Please design the lower left skin of a flat warehouse robot. It closes the side bays, and must come off sideways with the lift deck down, because the left battery pack is changed through this side.

Datum: x from the robot's centre plane, z from the ground, y from mid-length, nose at -y.

- Four cross walls carry it, at y = -475, -305, -83 and 475. Their edges stand at x 378 up to z 97, then step in to x 336. Each has an M4 thread at z 55.
- The frame's floor has its top at z 30.
- End shells start at y ±480, flush at x 380.
- An upper cover continues from z 124, outer face at x 338.
- The parked deck's skirt hangs at x 375 to 378, down to z 125.

Expect knocks and wet floors. The robot must pass an 850 mm gap. 300 a year.

The walls already give the section: upright, a step inward, upright again. I follow it with one 2 mm sheet of S235, laser-cut, bent twice and coated. The step also stiffens the panel along its 959 mm, so it needs no ribs between walls that are up to 558 mm apart.

The top edge decides whether the pack can be reached. It ends at z 123.5, so the panel slides out under the parked deck's skirt with 1.5 mm to spare, and leaves a 0.5 mm joint to the upper cover. The same 0.5 mm is left at both ends and above the floor.

The outer face lies at x 380, flush with the end shells and well inside the 850 mm gap. Four M4 screws hold the panel, one to each wall, all in the lower face where a key reaches them with the deck down. Their holes are 5 mm, to take up welding errors in the walls. The face also has one long level slot and three narrow upright ones.

CAD program (OpenSCAD, mm):

```openscad
// Left side panel.

$fn = 96;

HALF_WIDTH = 380;
CLEARANCE = 25;
BODY_TOP = 100;
COVER_X = 338;
PANEL_T = 2;
PANEL_TOP = 123.5;  // the side panel passes under the lowered deck's skirt
FLOOR_T = 5;
WALL_T = 10;
FLOOR_TOP = CLEARANCE + FLOOR_T;
WELL_Y = 470;
BAY_Y = WELL_Y + WALL_T;
PARTITION_Y = [-300, -78];
PANEL_SCREW_Z = 55;
PANEL_SCREW_Y = [for (y = [-WELL_Y, PARTITION_Y[0], PARTITION_Y[1], BAY_Y]) y - WALL_T / 2];
eps = 0.01;

// Points of an arc around c, from angle a to angle b.
function arc(c, r, a, b, n = 24) =
    [for (i = [0 : n]) let (w = a + (b - a) * i / n) c + r * [cos(w), sin(w)]];

// The section of the sheet, bent at a radius of one thickness.
module bent_section(t) {
    shoulder = [HALF_WIDTH - 2 * t, BODY_TOP - 2 * t];
    neck = [COVER_X + t, BODY_TOP + t];
    polygon(concat(
        [[HALF_WIDTH, FLOOR_TOP + 0.5]],
        arc(shoulder, 2 * t, 0, 90),
        arc(neck, t, 270, 180),
        [[COVER_X, PANEL_TOP], [COVER_X - t, PANEL_TOP]],
        arc(neck, 2 * t, 180, 270),
        arc(shoulder, t, 90, 0),
        [[HALF_WIDTH - t, FLOOR_TOP + 0.5]]
    ));
}

// A slot of overall length l and width w.
module slot(l, w) {
    hull()
        for (s = [-1, 1])
            translate([s * (l - w) / 2, 0])
                circle(d = w);
}

module left_side_panel() {
    difference() {
        rotate([90, 0, 0])
            linear_extrude(2 * (BAY_Y - 0.5), center = true)
                bent_section(PANEL_T);

        translate([HALF_WIDTH - PANEL_T - eps, 0, 0])
            rotate([90, 0, 90])
                linear_extrude(PANEL_T + 2 * eps) {
                    for (y = PANEL_SCREW_Y)
                        translate([y, PANEL_SCREW_Z])
                            circle(d = 5);
                    translate([-208, 80])
                        slot(86, 8);
                    for (p = [[-115, 55], [235, 62]])
                        translate(p)
                            rotate(90)
                                slot(40, 4);
                    translate([-160, 55])
                        rotate(90)
                            slot(40, 2);
                }
    }
}

left_side_panel();
```
